A short shaft takes drive from a belt pulley to a pinion, crosswise in the tail of a small robot. Positions are from the robot's centre plane, left positive.
- Two bearings, bore 10 mm and 5 mm wide, have their inner faces at ±24.15.
- The pinion, bore 10 mm, reaches from −24 to −4. Its M5 set screw is at −19.
- The pulley, bore 10 mm, reaches from 1.5 to 23.5. Its M5 set screw is at 6 and points the same way.

Both must sit at these places without measuring when the shaft is put together on the bench. The peak torque is 2.75 Nm. The teeth push with 280 N at −9, and the belt pulls with 120 N at 17. A gear's teeth pass 9.4 mm from the axis between −13 and −5. The bearing walls end at ±34. Quantity: one a year.

What places pinion and pulley is a collar between them, from −4 to 1.5. Each is pushed against it from its own end and locked, with no measuring. At 14 mm across, the collar gives both a firm shoulder.

The rest of the shaft is 9.98 mm, so that bearings, pinion and pulley slide on. It ends at ±30, just past the bearings. Bending peaks at about 3.7 Nm under the pinion, which makes 3,700 / 98 = 38 MPa, modest for C45.

A flat, 0.5 mm deep and 6 mm long, lies under each set screw. The screw cannot slip round, and the burr it raises stays below the bore. Both flats face the same way.

The shaft is turned from a bar that is gripped beyond +30 and runs on a centre in the end at −30. The two journals are ground in one setting, held in the same way, so they share one axis. Only then is the shaft cut off at +30 and chamfered there.

The centre hole is made with a 1.25 mm centre drill. Its 60° cone, 3 mm across at the mouth, bears on the centre's flank. The centre's tip would reach 2.6 mm deep, and stays free in the pilot, which is 3 mm deep. In a plain 90° cone a 60° centre would touch only with its tip, its flank 15° off the wall.

The part in CadQuery (millimetres):

```python
"""Lay shaft. Pinion and pulley go on from either end, against its collar."""

import cadquery as cq

SLIP = 0.02  # comes off a shaft that is pushed into bearings and hubs
WALL_IN = 24
CROSS_BLOCK_Y = (-14, 8)
SHAFT_D = 10
FLAT = 0.5
SHIM_T = 0.5
SEAT_D = SHAFT_D - SLIP
BEARING_FLANGE_T = 2
PULLEY_HUB_L = 9
PULLEY_Y = CROSS_BLOCK_Y[1] + BEARING_FLANGE_T + SHIM_T
GEAR_Y = -13
GEAR_W = 8
PINION_W = 10

PINION_Y = GEAR_Y + (GEAR_W - PINION_W) / 2
LAY_END, LAY_COLLAR_D, LAY_COLLAR = 30, 14, (PINION_Y + PINION_W, PULLEY_Y - PULLEY_HUB_L)
LAY_FLATS = [(SEAT_D, (PINION_Y - WALL_IN) / 2), (SEAT_D, PULLEY_Y - PULLEY_HUB_L / 2)]
FLAT_L, CENTRE_HOLE, CENTRE_PILOT = 6, 3, (1.25, 3)  # the pilot's diameter, and its depth from the shaft's end


def flats(body, seats):
    """A flat on +y for each set screw: the shaft's diameter there, and its place along z."""
    for d, z in seats:
        body = body.cut(
            cq.Workplane("XY", origin=(0, d / 2 - FLAT, z)).box(d, 2 * FLAT, FLAT_L, centered=(True, False, True))
        )
    return body


def centre_hole(z):
    """A 60 degree cone for the centre's flank; the pilot keeps the centre's tip free."""
    r, (pilot, deep) = CENTRE_HOLE / 2, CENTRE_PILOT
    return (
        cq.Workplane("XZ")
        .polyline([
            (0, z),
            (r, z),
            (pilot / 2, z + (r - pilot / 2) * 3**0.5),
            (pilot / 2, z + deep),
            (0, z + deep + 0.3 * pilot),
        ])
        .close()
        .revolve(360, (0, 0, 0), (0, 1, 0))
    )


collar = (
    cq.Workplane("XY", origin=(0, 0, LAY_COLLAR[0]))
    .circle(LAY_COLLAR_D / 2)
    .extrude(LAY_COLLAR[1] - LAY_COLLAR[0])
    .edges("%CIRCLE")
    .chamfer(0.3)
)

shaft = (
    cq.Workplane("XY", origin=(0, 0, -LAY_END))
    .circle(SEAT_D / 2)
    .extrude(2 * LAY_END)
    .edges("%CIRCLE")
    .chamfer(0.6)
    .union(collar)
    .cut(centre_hole(-LAY_END))
)

result = flats(shaft, LAY_FLATS)
```
